- What it does: hides the end of the hip pin on the outside of a toy robot's thigh. One shape must serve both sides.
- Datum: the hip axis on the thigh's flat outer face.
- That flat is 27 mm wide at the axis. It ends 13.5 mm above, with corners of 11.5 mm radius, and 25.8 mm below. At 19 mm below it reaches 7 mm behind the upright centreline and 12 mm ahead.
- On one side the pin ends 2.05 mm above the face, 6 mm thick, with an 11 mm clip up to 0.85 mm. On the other a 9 mm head stands 1.3 mm high.
- The thigh's wall is 1.6 mm thick and may be pierced. Behind it 12 mm is free within 4 mm of the upright centreline, except for a boss of 10 mm diameter on the axis and one of 6 mm, 19 mm below it. At the outer edge of each hook's opening a rib stands inside the thigh, for the barb to catch on; it ends 6.65 mm below the face.
- The arm swings past, about 9 mm off the face where it comes nearest.
- A child must not be able to pull the cover off. It is fitted after the pin.
- 200,000 a year.

The cover goes on last and should stay on, so I use two snap hooks, one 8 mm above the axis and one 12 mm below, both clear of the bosses. Their barbs catch on the ends of the thigh's ribs, with 0.15 mm of play, and have square backs: pulling doesn't release them, and the cover is let go only from inside the thigh. Going in, each hook bends 0.6 mm over a free length of 6.8 mm, from the cover's open face to the barb, which strains it by 1.5 × 1.3 × 0.6 / 6.8² = 2.5%.

The outline is 21 mm wide and 31.8 mm high, and stays on the flat. It is symmetrical, so the same piece fits left and right.

The rim is 3 mm high, with a raised middle at 3.9 mm. That lets me sink a round pocket 2.6 mm deep over the pin, 0.55 mm clear of its end, and still keep a 1.3 mm roof. The side walls, and the roof near the rim, are 1.4 mm. Round the pocket the raised middle is 2.3 mm thick and may sink as it cools, so look for marks there on the first mouldings.

It is injection moulded in ABS, which stands this strain for a single fitting, but with little to spare. Two slides in the mould free the barbs.

CAD program (CadQuery, mm):

```python
"""Hip cover."""

import math
import cadquery as cq

DRAFT, RIB_DRAFT = (math.tan(math.radians(a)) for a in (1.2, 0.7))
BEVEL = 1.1
GAP = 0.3
HOOK_W = 6
HOOK_T = 1.2
HOOK_LENGTH = 6.8
HOOK_BARB = 0.7
HOOK_NOSE = 2.2
HIP_COVER, HIP_COVER_T = [(5, -19, 3.5), (10.5, 0, 20), (10.5, 12.8, 9)], 3
HIP_COVER_FIELD, HIP_COVER_LIFT = 2.6, 0.9  # the raised middle: its step in from the rim, and its rise
HIP_COVER_HOOKS = [((0, 8), 90), ((0, -12), 270)]
CLIP_D = 11


def both(half):
    """A symmetric outline from its right half."""
    return [*half, *((-p[0], *p[1:]) for p in half[::-1] if p[0])]


def oblong(x0, x1, y0, y1, radius=0):
    return [(x0, y0, radius), (x1, y0, radius), (x1, y1, radius), (x0, y1, radius)]


def outline(corners, inset=0.0, z=0.0):
    """The edges of a closed outline through counterclockwise corners (x, y, radius), moved in by inset, at height z."""
    spots = [complex(x, y) for x, y, _ in corners]
    ways = [(b - a) / abs(b - a) for a, b in zip(spots, spots[1:] + spots[:1])]
    runs = []
    for k, (_, _, radius) in enumerate(corners):
        u, v = ways[k - 1], ways[k]
        turn = v / u
        bend = math.atan2(turn.imag, turn.real)
        tip = spots[k] + inset * (v - u) / math.sin(bend)
        radius = radius and max(radius - inset, 0.4)
        cut = radius * math.tan(bend / 2)
        middle = tip + (v - u) / abs(v - u) * radius * (1 / math.cos(bend / 2) - 1)
        runs.append([cq.Vector(p.real, p.imag, z) for p in (tip - u * cut, middle, tip + v * cut)])
    edges = []
    for run, following, corner in zip(runs, runs[1:] + runs[:1], corners):
        if corner[2]:
            edges.append(cq.Edge.makeThreePointArc(*run))
        edges.append(cq.Edge.makeLine(run[2], following[0]))
    return edges


def ruled(outlines):
    """A solid through outlines of the same corners, with flat faces between their straight edges."""
    faces = [cq.Face.makeFromWires(cq.Wire.assembleEdges(edges)) for edges in (outlines[0], outlines[-1])]
    for low, high in zip(outlines, outlines[1:]):
        for a, b in zip(low, high):
            if a.geomType() == "LINE":
                points = [a.startPoint(), a.endPoint(), b.endPoint(), b.startPoint()]
                faces.append(cq.Face.makeFromWires(cq.Wire.makePolygon(points, close=True)))
            else:
                faces.append(cq.Face.makeRuledSurface(a, b))
    return cq.Solid.makeSolid(cq.Shell.makeShell(faces))


def prism(corners, z0, z1, inset=0.0, draft=DRAFT):
    """An outline drawn from z0 to z1, where it is narrower by its draft."""
    return ruled([outline(corners, inset, z0), outline(corners, inset + draft * abs(z1 - z0), z1)])


def faceted(corners, levels, inset=0.0):
    """A chamfered body above the plane z = 0, through levels (height, step). With inset: the room in it, which reaches past that plane."""
    normals = [complex(b[0] - a[0], b[1] - a[1]) for a, b in zip(levels, levels[1:])]
    normals = [n / abs(n) for n in normals] + [1j]
    mitres = [1 + (1j / inset if inset else 0)]
    mitres += [(a + b) / (1 + (a * b.conjugate()).real) for a, b in zip(normals, normals[1:])]
    return ruled([outline(corners, step + inset * m.real, z - inset * m.imag) for (z, step), m in zip(levels, mitres)])


def web(corners, z0, z1):
    """A rib that has this outline at its tip z0, and thickens toward its root z1."""
    return prism(corners, z0, z1, draft=-RIB_DRAFT)


def hook_throat(reach=2):
    """The room between barb and cover. The barb's back is square, so that no child pulls a cover off: it is let go from inside."""
    return (
        cq.Workplane("YZ")
        .polyline([(0, 0), (0, -HOOK_LENGTH), (reach, -HOOK_LENGTH - DRAFT * reach), (reach, 0)])
        .close()
        .extrude(HOOK_W / 2 + GAP, both=True)
    )


def hooks(spots, roof):
    """The snap hooks of a cover, which hang from its roof."""
    tip = -HOOK_LENGTH - HOOK_NOSE
    lead_in = (
        cq.Workplane("YZ")
        .polyline([(-0.1, tip - 0.2), (HOOK_BARB + 0.1, tip + HOOK_NOSE - 0.5), (2, tip)])
        .close()
        .extrude(HOOK_W, both=True)
    )
    hook = (
        cq.Workplane(obj=web(oblong(-HOOK_W / 2, HOOK_W / 2, -HOOK_T, HOOK_BARB), tip, roof))
        .cut(hook_throat())
        .cut(lead_in)
    )
    return [hook.rotate((0, 0, 0), (0, 0, 1), turn - 90).translate((*at, 0)) for at, turn in spots]


levels = [(0, 0), (HIP_COVER_T - 1.6, 0.1), (HIP_COVER_T, 1.6)]
top, field = HIP_COVER_T + HIP_COVER_LIFT, both(HIP_COVER)

# room for the end of the hip pin
pin_room = (
    cq.Workplane("XZ")
    .polyline([(0, top - 1.3), (CLIP_D / 2, top - 1.3), (CLIP_D / 2 + RIB_DRAFT * (top - 1.3), 0), (0, 0)])
    .close()
    .revolve(360, (0, 0, 0), (0, 1, 0))
)

cover = (
    cq.Workplane(obj=faceted(field, levels))
    .union(cq.Workplane(obj=prism(field, HIP_COVER_T, top, HIP_COVER_FIELD, BEVEL)))
    .cut(cq.Workplane(obj=faceted(field, levels, inset=1.4)))
    .cut(pin_room)
)
for hook in hooks(HIP_COVER_HOOKS, HIP_COVER_T - 1):
    cover = cover.union(hook)

result = cover
```
